- Rubbing face of a carton guide: cardboard slides along it all day, and must not be scuffed or caught.
- It is carried by an aluminium bar 12 mm thick, 20 high and 2,320 long. Four 12 mm rods are screwed into the bar's back, at mid-height.
- At the bar's middle, an M4 thread runs down from its top edge.
- The face is to be 2,400 mm long, 40 past the bar at each end. Lead-in pieces plug in there with tongues 12 × 20 mm, each held by an upright M4 screw 20 mm from the face's end.
- The gap between tongue and bar is 4 mm.
- Fitted at 20 °C, used at 5 to 35 °C. Renewable without taking the bar apart.
- 80 a year.

HDPE slides well on cardboard and needs no lubricant. An extruded C-profile is sawn to 2,400 mm. It grips the bar by its shape, so no screw head lies in the cartons' way, and a worn strip slides off endways.

The profile is 20 × 32 mm outside. Its cavity is 12.5 × 20.5 mm, and a 13 mm slot along the back lets the 12 mm rods through. Plastic 3.75 mm thick covers the bar's face. The face's edges are bevelled 3 mm, so that a carton's flap does not catch.

The cavity has 0.5 mm of play on the bar, both in height and in thickness. An extruded cavity varies by a few tenths of a millimetre, and 15 K of cold takes another 20·0.00013·15 = 0.04 mm. In a cavity just as high as the bar, and only 0.2 mm wider than the bar is thick, the strip could jam: it would then neither slide on or off nor move with warmth. The edges above and below the cavity are 5.75 mm thick, and the plastic in front of and behind the bar 3.75 mm.

HDPE grows about 0.13 mm per metre and kelvin more than aluminium. Over half the bar and 15 K that is 1.16·0.13·15 = 2.3 mm. So the strip is screwed at its middle only, and the 4 mm gaps take the movement. The 4.5 mm holes at the middle and 20 mm from each end pass through both edges, for the M4 screws.

CAD program (CadQuery, mm):

```python
"""Guide strip, drawn along z from one end. The bar's middle line is at x = y = 0, its top edge toward +y; the rubbing face looks toward +x."""

import cadquery as cq

CLEARANCE = {3: 3.4, 4: 4.5, 5: 5.5, 6: 6.6, 8: 9, 10: 11, 12: 13.5}
GUIDE_BAR = (12, 20, 2320)
GUIDE_STRIP = (20, 32, 2400)
GUIDE_LIP = 4
GUIDE_SLOT = 13
SIDES = (-1, 1)

GUIDE_SCREW_X = (0,)
TONGUE_L = (GUIDE_STRIP[2] - GUIDE_BAR[2]) / 2
GUIDE_END_X = [s * (GUIDE_STRIP[2] - TONGUE_L) / 2 for s in SIDES]


def strip_outline():
    """A C that slides over the guide bar, open toward -x."""
    back, face = -GUIDE_BAR[0] / 2 - GUIDE_LIP, GUIDE_STRIP[0] - GUIDE_BAR[0] / 2 - GUIDE_LIP
    w, h, top = GUIDE_BAR[0] / 2 + 0.25, GUIDE_BAR[1] / 2 + 0.25, GUIDE_STRIP[1] / 2  # 0.5 of play each way, so that an extruded strip still slides
    half = [(face, top - 3), (face - 3, top), (back + 2, top), (back, top - 2), (back, GUIDE_SLOT / 2), (-w, GUIDE_SLOT / 2), (-w, h), (w, h)]
    return [*half, *[(x, -y) for x, y in half[::-1]]]


strip_bores = (
    cq.Workplane("XZ")
    .pushPoints([(0, x + GUIDE_STRIP[2] / 2) for x in (*GUIDE_SCREW_X, *GUIDE_END_X)])
    .circle(CLEARANCE[4] / 2)
    .extrude(GUIDE_STRIP[1], both=True)
)

result = cq.Workplane("XY").polyline(strip_outline()).close().extrude(GUIDE_STRIP[2]).cut(strip_bores)
```
